Job: drive the output wheel of a small servo at 3.1 N·m stall. The pinion turns on a fixed, hardened 2.5 mm pin (0 to 0.01 under size) and gets its torque, 0.93 N·m, from a steel wheel fixed on its upper end.

Measure down from the upper thrust face, mm:
- driving wheel: 0.1 to 2.6, with a toothed hole, 5.2 outside and 4.5 inside, cut to this pinion's own tooth form with 0.02 flank play;
- output wheel: 3.0 to 7.5, 43 teeth, module 0.4, 20°, shifted −0.4, centres 11.0;
- next gear on the same pin: face at 7.7.

Leave 0.1 end play at each end. Bores under 3 mm cannot be ground in our shop after hardening. Greased, 240 rpm at most, 30,000 a year.

The output mesh carries 360 N, so the pinion is turned and hobbed from case-hardening steel, then hardened. Centres of 11 mm at module 0.4 leave 12 teeth. At 20° these would be undercut, and the outward shift of 0.4 module prevents it. The roots are then 4.12 mm across and leave 0.8 mm of wall round the bore.

One hobbing pass cuts the teeth over the full 7.5 mm. The upper 2.5 mm is then ground down at the tips to 5.21 mm and becomes the stub for the wheel, 0.01 mm tight. The torque passes through the flanks, and the press only keeps the wheel in place. The stub's end has a 0.3 mm lead-in.

Full teeth remain over 5 mm, which covers the output wheel's face with some to spare at both ends. The bore is reamed to 2.53 mm before hardening. Its play has to be a little generous, since it cannot be corrected afterwards.

The part in FreeCAD (millimetres):

```python
"""Third pinion, drawn upside down: z = 0 is its upper end, 0.1 below the upper thrust face, and +z runs down."""

import math
import FreeCAD as App
import Part
from FreeCAD import Vector

LEAD_IN = 0.3
STAGE_3 = (0.3, 12, 49, 2.5)
STAGE_4 = (0.4, 12, 43, 4.5)
PRESSURE_ANGLE, SHIFT = 20, 0.4  # pinions are shifted out and wheels in
CENTRE_PIN_D = 2.5
PIN_PLAY = 0.03
STUB_3 = (5.2, 4.5, STAGE_3[3])
STUB_PRESS = 0.01
EDGE = 0.1
PINION_3_L = 7.5


def polar(r, angle):
    return Vector(r * math.cos(angle), r * math.sin(angle), 0)


def half_tooth(r, module, teeth, shift, thinned):
    """Half the angle that an involute tooth spans at radius r."""
    alpha = math.radians(PRESSURE_ANGLE)
    here = math.acos(min(1.0, module * teeth / 2 * math.cos(alpha) / r))
    width = module * (math.pi / 2 + 2 * shift * math.tan(alpha)) - thinned
    return width / (module * teeth) + math.tan(alpha) - alpha - math.tan(here) + here


def spline(points):
    curve = Part.BSplineCurve()
    curve.interpolate(points)
    return curve.toShape()


def toothed(module, teeth, shift, thinned, tip_d=None, root_d=None):
    """An involute outline with one tooth on +x and rounded roots; tip_d and root_d cut it short."""
    pitch = module * teeth / 2
    tip = tip_d / 2 if tip_d else pitch + module * (1 + shift)
    root = root_d / 2 if root_d else pitch - module * (1.25 - shift)
    foot = root if root_d else root + 0.2 * module
    radii = [foot + (tip - foot) * k / 5 for k in range(6)]
    spans = [half_tooth(r, module, teeth, shift, thinned) for r in radii]
    step, edges = 2 * math.pi / teeth, []
    for k in range(teeth):
        rise = [polar(r, k * step - s) for r, s in zip(radii, spans)]
        fall = [polar(r, k * step + s) for r, s in zip(radii, spans)][::-1]
        edges += [spline(rise), Part.Arc(rise[-1], polar(tip, k * step), fall[0]).toShape(), spline(fall),
                  Part.Arc(fall[-1], polar(root, (k + 0.5) * step), polar(foot, (k + 1) * step - spans[0])).toShape()]
    return Part.Face(Part.Wire(edges))


def pinion_outline(stage):
    return toothed(stage[0], stage[1], SHIFT, 0)


def turned(points):
    """A half section through (diameter, z) points, ready to revolve."""
    return Part.Face(Part.makePolygon([Vector(d / 2, 0, z) for d, z in points + points[:1]]))


stage = STAGE_4
length = PINION_3_L
stub = STUB_3
pin_d = CENTRE_PIN_D

press_d, stub_l, bore_d = stub[0] + STUB_PRESS, stub[2], pin_d + PIN_PLAY
pinion = pinion_outline(stage).extrude(Vector(0, 0, length))
blank = turned([(bore_d, EDGE), (bore_d + 2 * EDGE, 0), (press_d - 2 * EDGE, 0), (press_d, LEAD_IN), (press_d, stub_l),
                (2 * press_d, stub_l), (2 * press_d, length), (bore_d, length)])
pinion = pinion.common(blank.revolve(Vector(0, 0, 0), Vector(0, 0, 1), 360))

result = pinion
Part.show(result)
```
